An arm that carries a welding torch over a workpiece must fold from level to upright, and this is the fixed half of its joint; 300 a year. From the pivot axis, the post that carries it stands 69.5 mm behind, 25 mm square, its top 12 mm below the axis and tapped with four M5 threads at ±6.5 mm both ways. The moving arm is 24 mm square and has a half lap 12 mm thick on the front side of the centre plane; an M8 bolt clamps the joint from behind, and a steel cheek 5 mm thick and 24 mm high, which lies on the lap's front face and reaches 38 mm back, must be held still so that the bolt cannot turn. The arm's weight makes 9 N m at the pivot and 11 N m at the post, with another 3 N m of twist about the arm's length, and it must rest safely with the clamp loose.

Friction alone should not hold a torch over somebody's hands, so the joint rests on square shoulders. The head has its own half lap, 15 mm thick, and a shoulder 12 mm behind the pivot. The arm's end meets that shoulder when level, and its flank meets it when upright. At about 10 mm from the axis, 9 N m presses with some 900 N, which aluminium takes easily. The top front corner is rounded by 12.5 mm so that the arm can swing past it.

Upright, the shoulder alone would let the arm fall once the clamp is loose. The torch and its hose, 1.5 kg, hang about 100 mm under the level arm, so upright they stand as far forward of the pivot and tip the arm off the shoulder with about 1.5 N m. So a 4 mm steel pin, pushed in from behind, locks the two laps together. Its 4.1 mm hole lies 8.5 mm forward of the pivot and 8.5 mm below it. That is 12 mm from the axis, where the pin bears about 125 N and passes a clamp lever with a 19 mm hub by 0.5 mm.

The arm's designer is asked for the other half of this lock: the same hole through the arm's lap, drilled through the head's while the arm stands upright against the shoulder and the cheek is still off, and the pin itself, 25 mm long under an end that is bent away from the lever. The pin holds only while it is in; with the pin out and the clamp loose, a hand must hold the upright arm.

The head is 24 mm high, like the arm, and 30 mm wide. A recess 3 mm deep on the front brings the cheek's seat level with the arm's lap, so one flat cheek lies on both. An M5 thread 29 mm behind the pivot fixes it.

Four counterbored M5 holes match the post. Tilting about the post's edge, 11 N m loads the rear pair with about 260 N each, and the twist adds about 70 N to one of them.

Lap, recess, the 8.1 mm bore and the pin's hole are milled in one setting from 6061, which keeps both holes square to the lap.

CAD program (FreeCAD, mm):

```python
"""Arm head. The rear half of the knuckle; its square shoulder stops the link level and upright."""

import math

import FreeCAD as App
import Part
from FreeCAD import Vector

UP = Vector(0, 0, 1)
BACK = Vector(0, 1, 0)
FRONT = Vector(0, -1, 0)
BOTH = (-1, 1)
PITCH = {3: 0.5, 4: 0.7, 5: 0.8, 6: 1, 8: 1.25, 10: 1.5, 12: 1}  # ISO coarse, except M12, which is a fine thread
LEAD_IN = 0.5
ARM_H = 24
KNUCKLE_X = 155
KNUCKLE_BORE = 8.1
CHEEK_L = 38
CHEEK_SCREW = -29
POST_W = 25
POST_X = 85.5
POST_TOP_SCREWS = [(s * 6.5, t * 6.5) for s in BOTH for t in BOTH]
FOOT_X = POST_X - POST_W / 2
HEAD_W = 30
LOCK_AT, LOCK_BORE = (8.5, -8.5), 4.1  # a 4 mm pin locks the link upright


def at(point, way=UP):
    """The place at point whose Z looks along way."""
    return App.Placement(Vector(*point), App.Rotation(UP, way))


def turned(profile):
    """A round body from its (diameter, z) profile."""
    points = [Vector(d / 2, 0, z) for d, z in profile]
    face = Part.Face(Part.makePolygon(points + points[:1]))
    return face.revolve(Vector(0, 0, 0), Vector(0, 0, 1), 360)


def collet(d, z0, z1, edge=LEAD_IN):
    """The profile of one diameter with both edges broken; a negative edge suits a bore."""
    return [(d - 2 * edge, z0), (d, z0 + abs(edge)), (d, z1 - abs(edge)), (d - 2 * edge, z1)]


def block(x0, x1, y0, y1, z0, z1):
    return Part.makeBox(x1 - x0, y1 - y0, z1 - z0, Vector(x0, y0, z0))


def holes(piece, way, points, profile):
    """Sinks a (diameter, depth) profile at each point of a face that looks along way."""
    tip = [(0, -profile[-1][1])] if profile[-1][0] else []
    cutter = turned([(0, 0), *[(d, -depth) for d, depth in profile], *tip])
    for p in points:
        piece = piece.cut(cutter.transformed(at(p, way).toMatrix()))
    return piece


def reamed(piece, way, points, d, depth):
    return holes(piece, way, points, collet(d, 0, depth, -0.3 if d < 10 else -LEAD_IN))


def tap_drill(d):
    return round(d - PITCH[d] + 0.01, 1)


def tapped(piece, way, points, d, depth):
    core, floor = tap_drill(d), depth + 2 * PITCH[d]
    return holes(piece, way, points, [(d, 0), (d, depth), (core, depth), (core, floor), (0, floor + 0.3 * core)])


CLEARANCE = {3: 3.4, 4: 4.5, 5: 5.5, 6: 6.6, 8: 8.5}
COUNTERBORE = {3: 6, 4: 7.5, 5: 9, 6: 10.5}


def counterbored(piece, way, points, d, depth, sunk):
    return holes(piece, way, points, [(COUNTERBORE[d], 0), (COUNTERBORE[d], sunk), (CLEARANCE[d], sunk), (CLEARANCE[d], depth)])


half = ARM_H / 2
radius = half + 0.5
centre = half - radius
middle = centre + radius * math.sqrt(0.5)
y = -HEAD_W / 2
arc_start = Vector(centre, y, half)
arc_end = Vector(half, y, centre)
sides = Part.makePolygon([
    arc_end,
    Vector(half, y, -half),
    Vector(FOOT_X - KNUCKLE_X, y, -half),
    Vector(FOOT_X - KNUCKLE_X, y, half),
    arc_start,
])
crown = Part.Arc(arc_start, Vector(middle, y, middle), arc_end).toShape()
outline = Part.Face(Part.Wire(sides.Edges + [crown]))

piece = outline.extrude(Vector(0, HEAD_W, 0))
piece = piece.cut(block(-half, half, -HEAD_W, 0, -half, half))
piece = piece.cut(block(-CHEEK_L - 0.5, 0, -HEAD_W, -half, -half, half))
piece = reamed(piece, BACK, [(0, HEAD_W / 2, 0)], KNUCKLE_BORE, HEAD_W / 2)
piece = reamed(piece, BACK, [(LOCK_AT[0], HEAD_W / 2, LOCK_AT[1])], LOCK_BORE, HEAD_W / 2)  # carried on through the link's lap at assembly
piece = tapped(piece, FRONT, [(CHEEK_SCREW, -half, 0)], 5, 12.5)
piece = counterbored(piece, UP, [(POST_X - KNUCKLE_X + sx, sy, half) for sx, sy in POST_TOP_SCREWS], 5, ARM_H, 5.5)

result = piece.removeSplitter()
Part.show(result)
```
